In a robot arm, each large joint turns its neighbour through this flange. Technicians must part the two in the field without opening the joint.

Datum: the neighbour's face and the common axis.
- Neighbour: a recess 88 mm in diameter and 5.3 mm deep; ten M4 threads on a 101 mm circle, the first at 18°; a radial M3 locating screw at 0°, 3 mm below the face.
- Reducer output: its face lies 10.5 mm up, with a 50 mm centring bore and twelve M4 threads on a 57 mm circle.
- A wire tube, 15 mm outside and 11 mm inside, starts 1 mm up and turns with the flange.
- The joint's housing leaves a gap of 9.5 mm over the neighbour. In its opening, 110.5 mm in diameter, the reducer's fixed case surrounds the output and begins 11.5 mm up. Hand tools reach in only from the side.
- Stay within 116 mm diameter.
- Peak load: 200 N m of torque, and as much tilting.
- 180 a year.

An M4 screw 10 mm long, with its head, is 12.8 mm long and can't enter a 9.5 mm gap. So the screws stay loosely in the neighbour, and the flange has ten keyholes: push it over the heads, twist it 11°, and tighten with an open spanner.

That needs a thin rim, here 4 mm. To keep it stiff, an 84 mm hub stands behind it with a 2 mm chamfer at its root, which ends about 2.5 mm from the screw heads. Tightened to 3.9 kN, ten screws hold 10 x 3.9 x 0.12 = 4.7 kN by friction; 200 N m asks 4.0 kN.

Bare heads wouldn't keep that tension. An M4 head seats on a ring 5.9 mm across, and over a 4.5 mm slot only some 7 mm² of it bears: 3.9 kN would press the aluminium with about 530 MPa, twice its yield. So each screw gets a hardened slotted washer, 10 mm across and 1 mm thick with a 4.3 mm slot, slid in under its head from the side before it is tightened. Through the washer the load spreads to 7.9 mm across, where some 17 mm² bears with about 230 MPa, under yield. Rim, washer and head take 4 + 1 + 2.8 = 7.8 mm of the 9.5 mm gap, the screws still reach 5 mm into their threads, and the washers clear the hub's chamfer by 1.5 mm. To part the joints, loosen the screws and pull the washers out before twisting back.

A 5 mm pilot ring centres the flange in the recess, and a notch in it takes the locating screw. On the other side a 50 mm spigot centres the reducer, whose twelve screws have sunk heads. On their smaller circle 200 N m asks 7.0 kN, so they must be of class 12.9 and tightened to 5.5 kN: 12 x 5.5 x 0.12 = 7.9 kN. Bare heads would bear on 17.6 mm² each and press the aluminium with about 310 MPa, over its yield. So each gets a hardened M4 washer of the small series, 8 mm across and 0.5 mm thick, which brings that under 200 MPa and still leaves the head sunk. The counterbores are 8.5 mm wide to let it in. Both kinds of washer are separate pieces, and go on the arm's parts list. The wire tube stands on a small shoulder.

Nearly everything is round, so it is turned from 6061 bar. Keyholes and holes follow on the mill.

The model, in build123d:

```python
"""Large output flange."""

import math
from dataclasses import dataclass
from build123d import *

COUPLING_SCREWS, TWIST, PILOT_H = 10, 11, 5  # keyhole coupling
LOCATOR_Z = -3  # its locating screw
LARGE_HUB_R, LARGE_HUB_ROOT = 42, 2  # hub of the large output flange, which backs the plate close to its screws, and the chamfer at its root
BOARD_T = 2
WAVE_H = 1
TUBE_SEAT = 1
WASHER_BORE = 8.5  # lets in the 8 mm washers under the heads of the reducer's screws


@dataclass(frozen=True)
class Module:
    """Sizes of one joint size. z runs along the joint toward its cap, x toward the side face; they cross at the origin."""
    name: str
    r: float  # barrel
    face: float  # side face
    end: float  # output end of the housing
    gap: float  # between two housings
    top: float  # top of the cap
    rim: tuple  # slanted rim: its height opposite the side face, and next to it
    blend: float
    locator: float  # angle of the locating screw in the side face, from the cap's side
    m: int  # coupling screws, their circle, the pilot, and the flange's plate
    ring: float
    pilot: float
    plate: float
    cavity: float  # radius of the room under the cap
    channel: tuple  # wire channel: floor, width, end
    reducer: tuple  # flange radius, screw circle and body radius as on hollow units SHG-25 and SHG-14; output radius, output circle, screws in each circle
    seat: float  # where the reducer's flange bears
    body: float  # the reducer's body, beyond the seat
    stator: tuple  # radius, bore radius, lower face, stack, end winding
    rotor: float  # radius of the rotor's seat
    hub: tuple  # screws of the motor shaft: thread, circle
    bearing: tuple  # bore, outside, width
    wave_t: float  # thickness of its wave washer
    deck: float  # seat of the end plate
    deck_t: tuple  # the end plate's rim and hub
    brake: tuple  # radius, height, screw circle
    tube: tuple  # wire tube: outside and inside diameter
    tube_bearing: tuple  # carries the wire tube's free end: bore, outside, width
    pillars: tuple  # circle, lower and upper length
    board: float
    wire: float  # diameter of the bus wires
    terminals: tuple  # on the board: x of the two supply terminals, their pitch, height of their mouths
    sockets: tuple  # the two CAN sockets; radius of the motor terminal, and of the brake and encoder sockets

    side = property(lambda s: s.r - 1)
    flange_z = property(lambda s: -s.end - s.gap)
    flange_r = property(lambda s: s.r - 2.4)
    output_z = property(lambda s: s.seat - 5 * s.m)
    input_z = property(lambda s: s.seat + s.body + 5)
    hub_z = property(lambda s: s.stator[2] + s.stator[3] + 0.5)
    brake_z = property(lambda s: s.deck + s.deck_t[1])
    bearing_z = property(lambda s: s.deck - WAVE_H)
    reader_z = property(lambda s: s.brake_z + s.brake[1] + 4)
    ring_z = property(lambda s: s.reader_z + s.tube_bearing[2])
    board_z = property(lambda s: s.deck + s.deck_t[0] + s.pillars[1])
    boss_z = property(lambda s: s.board_z + BOARD_T + s.pillars[2])
    slope = property(lambda s: math.degrees(math.atan2(s.rim[1] - s.rim[0], 2 * s.r)))
    brake_seat = property(lambda s: s.bearing[0] - 0.6)  # diameter, with two flats
    brake_flats = property(lambda s: s.bearing[0] - 1.8)


LARGE = Module("Large", r=59, face=64, end=67, gap=9.5, top=80, rim=(32, 62), blend=5, locator=0, m=4, ring=50.5, pilot=44, plate=4, cavity=54, channel=(48.5, 12, 36),
               reducer=(55, 51, 45, 37, 28.5, 12), seat=-46, body=26, stator=(42.5, 31.5, -11.5, 23, 5.5), rotor=25.5, hub=(3, 18), bearing=(25, 37, 7), wave_t=0.5,
               deck=20, deck_t=(4, 9), brake=(38, 16, 33), tube=(15, 11), tube_bearing=(15, 21, 4), pillars=(47.5, 32, 16), board=52, wire=3,
               terminals=(16, 35, 5.08, 5.5), sockets=((8, 25), (35, 19), 35, 33))
CLEAR = {2: 2.4, 3: 3.4, 4: 4.5, 5: 5.5, 6: 6.6, 8: 9, 10: 11}  # ISO 273
CAP_HEAD = {2: 3.8, 3: 5.5, 4: 7, 5: 8.5, 6: 10, 8: 13, 10: 16}  # ISO 4762
HEX_HEAD = {3: (5.5, 2), 4: (7, 2.8), 8: (13, 5.3), 10: (16, 6.4)}  # ISO 4017
DOWN = (Align.CENTER, Align.CENTER, Align.MAX)
Z = Vector(0, 0, 1)


def spot(x, y, z, out=Z):
    """A place on a face, with its z pointing out of the metal."""
    return Location(Plane((x, y, z), z_dir=out))


def polar(r, angle):
    return r * math.cos(math.radians(angle)), r * math.sin(math.radians(angle))


def circle(r, count, z, out=Z, start=0):
    return [spot(*polar(r, start + 360 * k / count), z, out) for k in range(count)]


def holes(spots, d, depth):
    with Locations(*spots):
        Cylinder(d / 2, depth, align=DOWN, mode=Mode.SUBTRACT)


def counterbored(spots, m, sunk, depth):
    holes(spots, CLEAR[m], depth)
    holes(spots, CAP_HEAD[m] + 1 if m != 3 else 6, sunk)


def outline(points):
    """A polygon; a third number rounds that corner."""
    with BuildSketch(mode=Mode.PRIVATE) as sketch:
        with BuildLine():
            Polyline(*[p[:2] for p in points], close=True)
        make_face()
        for x, y, r in (p for p in points if len(p) > 2):
            fillet(sketch.vertices().sort_by_distance((x, y, 0))[0], r)
    return sketch.sketch


def prism(shape, plane, start, end, mode=Mode.ADD):
    extrude(plane.offset(start) * shape, amount=end - start, dir=plane.z_dir, mode=mode)


def turned(points, mode=Mode.ADD):
    """Revolves (radius, z) points about z; a third number chamfers that corner."""
    cut = []
    for before, p, after in zip([points[-1], *points], points, [*points[1:], points[0]]):
        here = Vector(*p[:2])
        cut += [tuple(here + (Vector(*q[:2]) - here).normalized() * p[2])[:2] for q in (before, after)] if len(p) > 2 else [p]
    revolve(Plane.XZ * outline(cut), Axis.Z, mode=mode)


def keyhole_flange(j, bore, back):
    """Pilot and plate of a flange that is pushed over the screw heads and twisted; its face lies on z = 0."""
    p = j.pilot - 0.03
    turned([*bore, (p - 3, -PILOT_H), (p, -PILOT_H, 0.5), (p, 0), (j.flange_r, 0, 0.3), (j.flange_r, j.plate), *back])
    head = HEX_HEAD[j.m][0] * 2 / math.sqrt(3) + 0.5
    for k in range(COUPLING_SCREWS):
        angle = 360 * (k + 0.5) / COUPLING_SCREWS
        with BuildSketch(mode=Mode.PRIVATE) as keyhole:
            SlotArc(Edge.make_circle(j.ring, start_angle=angle - TWIST, end_angle=angle), CLEAR[j.m])
            with Locations(polar(j.ring, angle - TWIST)):
                Circle(round(head, 1) / 2)
        prism(keyhole.sketch, Plane.XY, 0, j.plate, Mode.SUBTRACT)
    with BuildSketch(mode=Mode.PRIVATE) as notch:  # the locating screw ends in here
        with Locations(Rot(0, 0, j.locator) * Pos(p - 1, 0)):
            Rectangle(4.6, 3.1)
    prism(notch.sketch, Plane.XY, -PILOT_H, LOCATOR_Z + 2, Mode.SUBTRACT)


j = LARGE

hub, thick, tube, lip, p = j.reducer[3], j.output_z - j.flange_z, j.tube[0] / 2 + 0.015, j.tube[0] / 2 - 0.5, j.pilot - 3.03
flank = [(LARGE_HUB_R, j.plate, LARGE_HUB_ROOT), (LARGE_HUB_R, thick)] if j is LARGE else [(hub, j.plate), (hub, thick)]
with BuildPart() as flange:
    keyhole_flange(j, [(tube, TUBE_SEAT), (lip, TUBE_SEAT), (lip, 0, 0.5), (p, 0)], [*flank, (hub - 12, thick), (hub - 12, thick + 1.5, 0.3), (tube, thick + 1.5, 0.3)])
    counterbored(circle(j.reducer[4], j.reducer[5], 0, -Z), j.m, j.m + 0.5, thick)
    holes(circle(j.reducer[4], j.reducer[5], 0, -Z), WASHER_BORE, j.m + 0.5)

result = flange.part
```
